Please design the piece that holds one wheel's bearings on the side of a small indoor rover. Take z outward along the axle, from the outer face of the side wall.

The wall is 3 mm thick and has a 34 mm opening. At most wheels this opening is 4 mm longer along the row, because the axle must shift 2 mm each way to tighten a belt, and be locked from outside with the wheel off. Four M4 threads, in the thicker metal above and below the opening, lie at (±9, ±26.5) mm from the axle.

Two 6001 bearings (12 x 28 x 8) sit 3 mm apart, the first starting at z = -1.5. The axle's collar behind them is 16 mm across. A pulley runs 0.5 mm behind the wall. The wheel hub's hollow is 40 mm wide and its floor is at z = 20.5.

The wheel brings 113 N at z = 23, and 79 N sideways at the ground, 50 mm below. We need eight a year.

Everything that matters here is round and on one axis, so the housing is turned from 6061, and only its screw slots are milled.

A spigot of 33.95 mm fills the wall's opening and ends flush with the wall's inner face, clear of the pulley. The 66 mm flange, 3.5 mm thick, covers the lengthened opening. Its four slots allow the 4 mm of belt travel, so one design serves fixed and sliding wheels.

The barrel is 36 mm across, which leaves 2 mm all round inside the hub, and it stops 0.5 mm short of the hub's floor. Its wall is 4 mm, and 3.3 mm at the circlip groove.

The inner bearing rests on a 1.5 mm lip with a 24 mm opening, which clears the axle's collar. The circlip holds the outer one. Both seats are bored in one pass from the wheel end, so they line up.

CAD program (CadQuery, mm):

```python
"""Bearing housing. Origin: the spigot's end, at the wall's inner face, so z is 3 mm more here than in the brief."""

import cadquery as cq

SIDES = (-1, 1)
CLEAR = {3: 3.4, 4: 4.5, 5: 5.5, 6: 6.6}  # clearance holes, ISO 273
LEAD = 0.5  # lead-in chamfer
CASE_WALL = 3
TENSION = 4  # slide of the housings that tighten a belt
BEARING_D = 28
BEARING_W = 8
SPACER_L = 3
SPIGOT_D, SPIGOT_PLAY, FLANGE_D, FLANGE_T, BARREL_D = 34, 0.05, 66, 3.5, 36
HOUSING_SCREW_AT = (9, 26.5)
HOUSING_LIP, HOUSING_LIP_D, HOUSING_L = 1.5, 24, 23
BORE_CLIP_D = 29.4
BORE_CLIP_W = 1.3
PAIR_L = 2 * BEARING_W + SPACER_L


def both_sides(xs, y):
    return [(x, s * y) for s in SIDES for x in xs]


def corners(x, y):
    return both_sides((-x, x), y)


HOUSING_HOLES = corners(*HOUSING_SCREW_AT)

spigot, clip = (SPIGOT_D - SPIGOT_PLAY) / 2, HOUSING_LIP + PAIR_L

clip_groove = cq.Workplane("XY", origin=(0, 0, clip)).circle(BORE_CLIP_D / 2).extrude(BORE_CLIP_W)
screw_slots = (
    cq.Workplane("XY", origin=(0, 0, CASE_WALL))
    .pushPoints(HOUSING_HOLES)
    .slot2D(TENSION + CLEAR[4], CLEAR[4])
    .extrude(FLANGE_T)
)

housing = (
    cq.Workplane("XY")
    .circle(spigot)
    .extrude(CASE_WALL)
    .faces(">Z")
    .workplane()
    .circle(FLANGE_D / 2)
    .extrude(FLANGE_T)
    .faces(">Z")
    .workplane()
    .circle(BARREL_D / 2)
    .extrude(HOUSING_L - CASE_WALL - FLANGE_T)
    .faces("<Z or >Z")
    .edges()
    .chamfer(LEAD)
    .faces(">Z")
    .workplane()
    .hole(HOUSING_LIP_D)
    .faces(">Z")
    .workplane()
    .cskHole(BEARING_D, BEARING_D + 2 * LEAD, 90, depth=HOUSING_L - HOUSING_LIP)
    .cut(clip_groove)
    .cut(screw_slots)
)

result = housing
```
